Spray must be kept off the batteries and switches of a small boat, and this is the port wall of their fairing. Measured from the aft upright's centre line and from the deck, two uprights 20 mm wide stand at 0 and 325 mm and reach 184 mm high, with slots for M4 nuts. A top panel 2 mm thick rests on them, its edge 0.3 mm behind this wall. The front panel's outer face is at 337 mm. An emergency-stop button for a 22 mm keyed hole belongs in this wall, where a hand finds it quickly; its nut is 31 mm across corners. The button will be struck hard. Two walls are needed a year, in full sun.

ASA sheet stands sun and salt without paint, and a router with a 2 mm cutter takes out outline, holes and notch in one clamping. A laser won't do: it melts the edges of ASA, and the fumes contain hydrogen cyanide. The wall is flat, 387 × 187 mm and 2 mm thick. It starts 1 mm above the deck, covers the top panel's edge and passes the front panel by 5 mm, so both joints are shielded from the side.

Four 4.5 mm holes lie on the uprights' centre lines, 28 and 130 mm above the deck.

The main choice is the button's place. A thin sheet would flex under a blow in mid-panel. At 290 mm forward and 155 mm up, the button has the forward upright 25 mm away and the top panel's edge about 30 mm above it, and both back the sheet. Its nut still clears the upright by 9 mm. The hole is 22.4 mm, with a 3.2 mm notch that stops the button from turning.

The part in OpenSCAD (millimetres):

```openscad
/* Port panel. The stop button stands near the top and the forward upright, which back the sheet; a notch keys it.

The panel lies flat about its middle: x forward, y up, outer face at z = 0. The constants count from the boat's own datum, where
the aft upright's centre line is at x = 590 and the deck at z = 340. */

$fn = 96;

CLEAR_4 = 4.5;
DECK = 340;
STATIONS = [265, 590, 915];
FAIRING_T = 2;
FAIRING_FROM = 545;
FAIRING_TO = 932;
FAIRING_H = 187;
FAIRING_Z = DECK + 1;
SIDE_SCREW_Z = [368, 470];
SWITCH_D = 22;
SWITCH_Z = 495;
STOP_X = 880;
SWITCH_KEY = [3.2, 24.1];  // notch of IEC 60947-5-1: wide, over the hole

FAIRING_MID = [(FAIRING_FROM + FAIRING_TO) / 2, FAIRING_Z + FAIRING_H / 2];

hole = SWITCH_D + 0.4;

module rounded_rectangle(length, width, radius) {
    offset(r = radius)
        square([length - 2 * radius, width - 2 * radius], center = true);
}

module side_panel_screws() {
    for (i = [1, 2], z = SIDE_SCREW_Z)
        translate([STATIONS[i], z] - FAIRING_MID)
            circle(d = CLEAR_4);
}

module stop_button() {
    circle(d = hole);
    translate([-SWITCH_KEY[0] / 2, 0])
        square([SWITCH_KEY[0], SWITCH_KEY[1] - hole / 2]);
}

linear_extrude(height = FAIRING_T)
    difference() {
        rounded_rectangle(FAIRING_TO - FAIRING_FROM, FAIRING_H, 3);
        side_panel_screws();
        translate([STOP_X, SWITCH_Z] - FAIRING_MID)
            stop_button();
    }
```
